- Stands under each leg of a 17 kg survey drone, grips the ground and softens landings.
- It goes on the cut end of a carbon tube, 16 mm outside and 14 mm inside. Datum: the tube's end, on its axis.
- The front legs lean 22° from plumb and the rear ones 29°. The same foot serves both, in any position round the tube.
- Load: up to 50 N standing, on the front legs, and three times that in a hard landing.
- It must stay on in flight and when pulled out of mud, yet be replaceable by hand.
- Sun, rain, stubble and stone; -10 to 40 °C.
- Four to an aircraft, 1,200 a year.

Since the foot may sit at any turn on legs of two leans, it has to be round, with a sole that rolls into its flank. I give the sole's edge a radius of 7 mm. At 29° the foot stands on that curve, with about 6 mm of rubber between the ground and the tube's sharp edge.

EPDM stands sun and rain, and moulds in one piece. The body is 25 mm across at its widest and tapers to 20 mm at the top, so a two-part mould can open at the widest place.

The bore is 15.2 mm for a 16 mm tube. That 5% stretch, over a depth of 19 mm, holds the foot without glue, and a worn one can still be pulled off. The wall at the top is 2.4 mm, thin enough to stretch by hand. Under the tube's end the rubber is 7 mm thick.

The model, in FreeCAD:

```python
"""Foot, drawn upside down: the sole faces +z, and the tube comes from below and ends on z = 0."""

from math import sin, tan

import FreeCAD as App
import Part
from FreeCAD import Vector

FOOT_D, FOOT_TOP_D, FOOT_L, FOOT_SOLE, FOOT_R, FOOT_BORE = 25, 20, 26, 7, 7, 15.2


def outline(points):
    """A face from corners (x, z) or (x, z, radius)."""
    ends, edges = [], []
    for a, b, c in zip([points[-1], *points[:-1]], points, [*points[1:], points[0]]):
        corner, r = Vector(b[0], 0, b[1]), b[2] if len(b) > 2 else 0
        if not r:
            ends.append((corner,))
            continue
        u = (Vector(a[0], 0, a[1]) - corner).normalize()
        v = (Vector(c[0], 0, c[1]) - corner).normalize()
        half = u.getAngle(v) / 2
        middle = corner + (u + v).normalize() * (r / sin(half) - r)
        ends.append((corner + u * (r / tan(half)), middle, corner + v * (r / tan(half))))
    for here, then in zip(ends, [*ends[1:], ends[0]]):
        if len(here) == 3:
            edges.append(Part.Arc(*here).toShape())
        if (then[0] - here[-1]).Length > 1e-5:
            edges.append(Part.LineSegment(here[-1], then[0]).toShape())
    return Part.Face(Part.Wire(edges))


FOOT = [
    (0, FOOT_SOLE),
    (FOOT_D / 2, FOOT_SOLE, FOOT_R),
    (FOOT_D / 2, FOOT_SOLE - FOOT_R - 2),
    (FOOT_TOP_D / 2, FOOT_SOLE - FOOT_L, 1),
    (FOOT_BORE / 2, FOOT_SOLE - FOOT_L),
    (FOOT_BORE / 2, 0),
    (0, 0),
]

result = outline(FOOT).revolve(Vector(0, 0, 0), Vector(0, 0, 1), 360)
Part.show(result)
```
